- Where the cables rise through a robot's turning axis, this piece roofs the opening and turns with the frame.
- Datum: the turning axis, and the upper face of a shaft seal at z = 0. The seal is fitted from below, after this piece.
- Frame: a 130 mm bore from z = 0 to 3, then 124 mm up to the deck's top, a cast face that slopes from z = 12 to 14. On one side a wall stands on the deck, and the bore ends in it at z = 18, under a ledge.
- Standing still inside: a 110 mm tube that ends at z = 6, and a cable sleeve, 88 mm in bore, that ends at z = 7.
- The cable bundle passes at x = -20 in a rubber grommet for a 48 mm hole in 8 mm of metal.
- A cable guide hangs underneath from two M6 screws at x = 22, y = 3 and 16. It drags the bundle round.
- Rinsing water and cement dust above.
- 300 a year.

The piece must seal against the frame, clear two still tubes and carry the guide. I turn it from mild steel bar, mill the underside and the cable hole, and zinc-plate it.

The body is 124.05 mm for the 124 mm bore, so it presses in and needs no screws or gasket. A lip of 129.6 mm, 3 high, meets the bore's step, so the cap can't be pushed out upward, and the seal then closes the space below it.

Underneath I mill a room 114 mm across, with its roof at z = 9. That leaves 2 mm round the 110 mm tube and 2 mm over the cable sleeve. The remaining roof is 8 mm thick, which is what the grommet grips. Its top is at z = 17, 3 to 5 mm above the sloping deck and 1 mm under the wall's ledge.

The grommet's hole and the two 6.6 mm screw holes are centred on opposite sides of the axis, with almost 15 mm of metal between them.

The part in FreeCAD (millimetres):

```python
"""Sleeve cap. The seal's upper face, z = 0 in the brief, is at z = 417 here."""

import FreeCAD as App
import Part
from FreeCAD import Vector

LEAD_IN = 0.8
CLEAR = {3: 3.4, 4: 4.5, 5: 5.5, 6: 6.6, 8: 9, 10: 11, 12: 13.5, 16: 17.5, 24: 25}

GEAR_ROOM = 25
TURN_SEAL_BORE, TURN_SEAL_OUTER, TURN_SEAL_WIDTH = 110, 130, 12
TRUNK_GROMMET_OUTER, TRUNK_GROMMET_WIDTH = 48, 8
BASE_DECK = 200
SLEEVE_LENGTH = 224
DECK_Z = 380
DECK_TOP = 432
SLEEVE_CAP_Z, SLEEVE_CAP_D, SLEEVE_CAP_LIP, SLEEVE_CAP_TOP = DECK_Z + GEAR_ROOM + TURN_SEAL_WIDTH, 124, 3, DECK_TOP + 2
TRUNK_PORT = Vector(-20, 0, SLEEVE_CAP_TOP)
TRUNK_GUIDE_LEG = (10, 34)
TRUNK_GUIDE_SCREWS = [Vector(sum(TRUNK_GUIDE_LEG) / 2, y, SLEEVE_CAP_TOP) for y in (3, 16)]

SLEEVE_CAP_ROOF, SLEEVE_CAP_ROOM = BASE_DECK + SLEEVE_LENGTH + 2, TURN_SEAL_BORE + 4

# A half section through (radius, height) points; each outer corner is chamfered
edge = 0.5
lip_r = (TURN_SEAL_OUTER - 0.4) / 2
cap_r = (SLEEVE_CAP_D + 0.05) / 2
lip_top = SLEEVE_CAP_Z + SLEEVE_CAP_LIP
SLEEVE_CAP = [
    (0, SLEEVE_CAP_Z),
    (lip_r - edge, SLEEVE_CAP_Z),
    (lip_r, SLEEVE_CAP_Z + edge),
    (lip_r, lip_top - edge),
    (lip_r - edge, lip_top),
    (cap_r, lip_top),
    (cap_r, SLEEVE_CAP_TOP - edge),
    (cap_r - edge, SLEEVE_CAP_TOP),
    (0, SLEEVE_CAP_TOP),
]
points = [Vector(r, 0, z) for r, z in SLEEVE_CAP]
half = Part.Face(Part.makePolygon(points + points[:1]))
cap = half.revolve(Vector(0, 0, 0), Vector(0, 0, 1), 360)

# The room for the seal, open at the bottom
cap = cap.cut(Part.makeCylinder(SLEEVE_CAP_ROOM / 2, SLEEVE_CAP_ROOF - SLEEVE_CAP_Z + 1, Vector(0, 0, SLEEVE_CAP_Z - 1)))

# The grommet's seat: a bore with a lead-in
depth = TRUNK_GROMMET_WIDTH + 1
r = TRUNK_GROMMET_OUTER / 2
cap = cap.cut(Part.makeCylinder(r, depth, TRUNK_PORT - Vector(0, 0, depth)))
cap = cap.cut(Part.makeCone(r, r + LEAD_IN, LEAD_IN, TRUNK_PORT - Vector(0, 0, LEAD_IN)))

# The trunk guide's screw holes
for at in TRUNK_GUIDE_SCREWS:
    cap = cap.cut(Part.makeCylinder(CLEAR[6] / 2, depth, at - Vector(0, 0, depth)))

result = cap
Part.show(result)
```
